- Holds the stator of a motor's angle sensor after a fitter has turned it to zero; it must not shift afterwards.
- Datum: the sensor's rear shoulder, on the motor's axis, with y upward.
- Sensor: the shoulder is 36.8 mm across; behind it a 33 mm cap goes on rearward.
- Two M3 threads at x ±22, y 0, in bosses that end 0.2 mm ahead of the shoulder.
- Two plugs pass through this plane above y = 13.7 mm and must come out with the clamp in place.
- Room: a round pocket, 51.3 mm across.
- The sensor works magnetically, so iron near its windings is unwelcome.
- Dry and closed, up to about 115 °C. 3,000 a year.

A flat plate does this job, and its outline is cheap to laser-cut at this number without a die. Stainless 304, 2 mm thick, is practically non-magnetic and won't disturb the sensor.

The bore is 34 mm. It clears the cap by 0.5 mm all round and overlaps the shoulder by 1.4 mm. Since the bosses end 0.2 mm short, the plate touches the sensor first, and the screws bend it slightly and press the sensor into its seat. With the screws loose, the sensor still turns for zeroing.

The ring is 41 mm across, with two ears 7 mm wide for the screws, which just fit the pocket. Everything above y = 12.5 mm is cut away, so both plugs pass freely. Corners at the ears and at the cut ends are rounded by 1 mm.

The model, in CadQuery:

```python
"""Resolver clamp. Open at the top, for the plugs."""

import math
import cadquery as cq

CLAMP_D = 41
CLAMP_BORE = 34
CLAMP_T = 2
CLAMP_X = 22
CLAMP_EAR = 7
CLAMP_TOP = 12.5
SMALL_HOLE = 3.4
CLAMP_SPOTS = [(CLAMP_X, 0), (-CLAMP_X, 0)]

ears = cq.Workplane("XY").slot2D(2 * CLAMP_X + CLAMP_EAR, CLAMP_EAR).extrude(CLAMP_T)
opening = (
    cq.Workplane("XY")
    .box(CLAMP_D, CLAMP_D, CLAMP_T, centered=(True, False, False))
    .translate((0, CLAMP_TOP, 0))
)

result = (
    cq.Workplane("XY")
    .circle(CLAMP_D / 2)
    .extrude(CLAMP_T)
    .union(ears)
    .edges("|Z")
    .filter(lambda e: abs(math.hypot(e.Center().x, e.Center().y) - CLAMP_D / 2) < 0.01)
    .fillet(1)
    .faces(">Z")
    .workplane(origin=(0, 0, 0))
    .hole(CLAMP_BORE)
    .faces(">Z")
    .workplane(origin=(0, 0, 0))
    .pushPoints(CLAMP_SPOTS)
    .hole(SMALL_HOLE)
    .cut(opening)
    .faces(">Y")
    .edges("|Z")
    .fillet(1)
)
```
